The spinning lidar of a robot vacuum needs a fixed base that hangs under three bosses of the robot's top, which end at z 0 at (41, 14), (41, -14) and (-41, 24) mm from the lidar's axis. It carries a 20 x 32 x 7 ball bearing at z 3 to 10 by its bore, a fixed coupler ring 16 mm across at z 7 to 10 with its lead coming from below, and a motor under it, 42 mm from the axis at 195 degrees, with a 6 mm boss and two M2 screws 17 mm apart on the line of centres; the round belt between them runs at z 6.5. A protective guard is screwed on at (±29.5, ±29.5), z 8.5, and passes on a push of 50 N at z 32; we'll build 100,000 a year.

Bearing, motor and guard must keep their places to each other, so one PC-ABS moulding holds them all. It is a 2 mm plate with webs out to the three screws.

A hollow post stands in the middle. It is 19.9 mm across where the bearing is glued on and widens below it to a shoulder at z 3. The coupler sits in the post's top, and the hollow below lets its lead through.

The push acts 23.5 mm above the guard's feet, 50 x 23.5 / 59 = 20 N on a pair of screws, and bends the four 5 mm bosses with 12.5 N each. A square rib ties the bosses together up to z 4, which leaves 4.5 mm free: 56 N mm, or about 5 MPa. The rib stops there because the belt passes 1.75 mm above it.

At the plate the push makes 1,600 N mm, about 57 N on a screw over a 28 mm spread.

CAD program (build123d, mm):

```python
"""Lidar base. The brief's z 0, where the plate's top meets the three bosses, is z 62 here."""

import math
from build123d import *

DRAFT = 0.5
LEAD_IN = 2
WALL = 2
RIB = 1.4
BOSS, PILOT, CLEAR = 6, 2.3, 3.2  # for 2.9 thread-forming screws
SMALL_BOSS = 5
SMALL_PILOT = 1.8
GLUE = 0.1
MOTOR_D = 24.4
MOTOR_BOSS = 6.4
MOTOR_PITCH = 17
LIDAR_Z = 60
LIDAR_BEARING = (20, 32, 7)
LIDAR_BEARING_Z = 65
LIDAR_SPAN = 42
LIDAR_TURN = 195
GUARD_FOOT_Z = 70.5
GUARD_EAR = 29.5
COUPLER_D = (16, 14)
COUPLER_Z = 69
COUPLER_H = 3
BRACE_H = 4
LIDAR_LUGS = [(41, 14), (41, -14), (-41, 24)]


def both(points):
    """The points on the left and on the right."""
    return [(side * x, *rest) for x, *rest in points for side in (-1, 1)]


def polar(radius, angle):
    return radius * math.cos(math.radians(angle)), radius * math.sin(math.radians(angle))


def rect(x0, x1, y0, y1, radius=0):
    with BuildSketch() as sketch:
        with Locations(((x0 + x1) / 2, (y0 + y1) / 2)):
            Rectangle(abs(x1 - x0), abs(y1 - y0))
        if radius:
            fillet(sketch.vertices(), radius)
    return sketch.sketch


def rounds(diameter, points=((0, 0),)):
    with BuildSketch() as sketch:
        with Locations(*[point[:2] for point in points]):
            Circle(diameter / 2)
    return sketch.sketch


def outline(points):
    turn = sum(a[0] * b[1] - a[1] * b[0] for a, b in zip(points, points[1:] + points[:1]))
    with BuildSketch() as sketch:
        Polygon(*(points if turn > 0 else points[::-1]), align=None)
    return sketch.sketch


def bar(start, end, width):
    """A round-ended bar from centre to centre."""
    with BuildSketch() as sketch:
        SlotCenterPoint(((start[0] + end[0]) / 2, (start[1] + end[1]) / 2), end, width)
    return sketch.sketch


def ears(points, width, toward, reach=3):
    """Screw ears that run a little way toward the body that carries them."""
    return Sketch() + [bar(p, tuple(Vector(p) + (Vector(toward(p)) - Vector(p)).normalized() * reach)[:2], width) for p in points]


def grown(shape, amount):
    with BuildSketch() as sketch:
        add(shape)
        offset(amount=amount, kind=Kind.INTERSECTION)
    return sketch.sketch


def rise(sketch, start, end, mode=Mode.ADD, draft=DRAFT, plane=Plane.XY, crown=0):
    """Extrudes a sketch from one height to another; its sides lean in by the draft as it goes, and crown rounds the far edges."""
    way = plane.z_dir * math.copysign(1, end - start)
    neutral = Plane(plane.offset(start).origin, z_dir=way)
    blocks = [extrude(face.moved(plane.offset(start).location), abs(end - start), dir=way, mode=Mode.PRIVATE).solid() for face in sketch.faces()]
    if draft:
        blocks = [block.draft([f for f in block.faces() if abs(f.normal_at().dot(way)) < 1e-6], neutral, draft) for block in blocks]
    if crown:
        blocks = [block.fillet(crown, block.faces().sort_by(Axis(neutral.origin, way))[-1].edges()).solid() for block in blocks]
    add(blocks, mode=mode)


def pocket(sketch, start, end, plane=Plane.XY, draft=DRAFT, crown=0):
    rise(sketch, start, end, Mode.SUBTRACT, draft, plane, crown)


def plate(sketch, start, end, plane=Plane.XY):
    rise(sketch, start, end, draft=0, plane=plane)


def pierce(sketch, start, end, plane=Plane.XY):
    rise(sketch, start, end, Mode.SUBTRACT, 0, plane)


def bosses(points, start, end, small=False, floor=None):
    """Screw bosses, cored down to the wall that they stand on."""
    rise(rounds(SMALL_BOSS if small else BOSS, points), start, end)
    pocket(rounds(SMALL_PILOT if small else PILOT, points), end, start if floor is None else floor)


def motor_holes(boss=MOTOR_BOSS, pitch=MOTOR_PITCH, screw=2.8, x=0):
    return rounds(boss + 0.1, [(x, 0)]) + rounds(screw, [(x, pitch / 2), (x, -pitch / 2)])


GUARD_SCREWS = both([(GUARD_EAR, GUARD_EAR), (GUARD_EAR, -GUARD_EAR)])

bore, _, width = LIDAR_BEARING
top, motor = LIDAR_Z + WALL, Location(polar(LIDAR_SPAN, LIDAR_TURN), LIDAR_TURN + 90)
lugs = outline([(29, -33), (45.5, -16), (45.5, 16), (29, 33), (-29, 33), (-43, 28), (-45, 21), (-45, 0)])  # webs out to the screws
square = rect(-GUARD_EAR, GUARD_EAR, -GUARD_EAR, GUARD_EAR)
with BuildPart() as base:
    plate(rect(-33, 33, -33, 33, 4) + motor * rounds(MOTOR_D + 2) + ears(LIDAR_LUGS, 9, lambda p: (0, p[1]), 8) + lugs, LIDAR_Z, top)
    rise(rounds(bore + 3.4), top, LIDAR_BEARING_Z, draft=LEAD_IN)
    rise(rounds(bore - GLUE), LIDAR_BEARING_Z, LIDAR_BEARING_Z + width)
    pocket(rounds(COUPLER_D[0] - 1.2), LIDAR_Z, COUPLER_Z, draft=LEAD_IN)
    pierce(rounds(COUPLER_D[0] + GLUE), COUPLER_Z, COUPLER_Z + COUPLER_H)
    rise(grown(square, RIB / 2) - grown(square, -RIB / 2), top, top + BRACE_H)  # braces the guard's bosses
    bosses(GUARD_SCREWS, top, GUARD_FOOT_Z, small=True)
    pierce(motor * motor_holes(6, screw=2.2) + rounds(CLEAR, LIDAR_LUGS), LIDAR_Z, top)

result = base.part
```
